An opening of 468 x 92 mm with cut corners, in the sloping nose of an outdoor vehicle, needs a cover. The nose is 2 mm sheet at 18 degrees to the ground. Measured from the opening's centre, it has four 8 mm holes at 170 mm to each side and 63 mm up and down the slope, through which the cover is drawn down with M6 nuts from inside; nothing may show or be undone outside. A foam seal 2.2 mm thick lies round the opening and should be squeezed to 1.5. Expect rain, gravel and branches, and no routine opening. We build 40 vehicles a year.

The holes lie outside the opening, so the cover has to reach past them. I make it an octagon of 544 x 168 mm, which laps the opening by at least 38 mm all round and leaves 21 mm from the hole centres to its long edges. It is a shallow tray in 2 mm S235: the top stands 20 mm above the nose, and eight rims fold down to 1.5 mm above it, where their edges press the foam.

The rims stiffen the sheet and hide the fixings, which are welded to the underside, so the top has no holes. They are four M6 studs, 30 mm long. On each goes a spacer of 12 mm diameter and 20 - 2 = 18 mm length, which passes through the foam and stands on the nose. It stops the rims at 1.5 mm; without it the nuts would flatten the foam and dish the top. The spacer's upper end is recessed, 8 mm wide and 3 mm deep, to clear the stud's weld collar; this is 0.8 mm high and would otherwise hold the rims at 1.5 + 0.8 = 2.3 mm, off the foam. Eight bends on one blank need relief at the corners. The rims stop 2.8 mm short of each, and these open corners are closed from inside with seam sealer.

CAD program (CadQuery, mm):

```python
"""Hatch."""

from math import cos, radians
import cadquery as cq

SKIN = 2
GASKET_GAP = 1.5
HATCH_HALF, HATCH_CORNER, HATCH_H = (272, 84), (62, 56), 20
BEND = 2 * SKIN  # outer bend radius
RIM_GAP = 2.8


def octagon():
    x, y = HATCH_HALF
    cx, cy = HATCH_CORNER
    half = [(x - cx, -y), (x, cy - y), (x, y - cy), (x - cx, y)]
    return half + [(-a, -b) for a, b in half]


def rim(a, b):
    """Bend and panel that hang from one edge of the level outline, with open corners."""
    a, b = cq.Vector(*a), cq.Vector(*b)
    along = (b - a).normalized()
    inward = cq.Vector(-along.y, along.x, 0)
    z = HATCH_H - BEND
    outer, inner = BEND * cos(radians(45)), (BEND - SKIN) * cos(radians(45))
    return (
        cq.Workplane(cq.Plane(a + along * RIM_GAP, inward, along))
        .moveTo(0, GASKET_GAP)
        .lineTo(0, z)
        .threePointArc((BEND - outer, z + outer), (BEND, HATCH_H))
        .lineTo(BEND, HATCH_H - SKIN)
        .threePointArc((BEND - inner, z + inner), (SKIN, z))
        .lineTo(SKIN, GASKET_GAP)
        .close()
        .extrude((b - a).Length - 2 * RIM_GAP)
    )


outline = octagon()

hatch = (
    cq.Workplane("XY", origin=(0, 0, HATCH_H - SKIN))
    .polyline(outline)
    .close()
    .offset2D(-BEND, "intersection")
    .extrude(SKIN)
)
for a, b in zip(outline, outline[1:] + outline[:1]):
    hatch = hatch.union(rim(a, b))

result = hatch
```
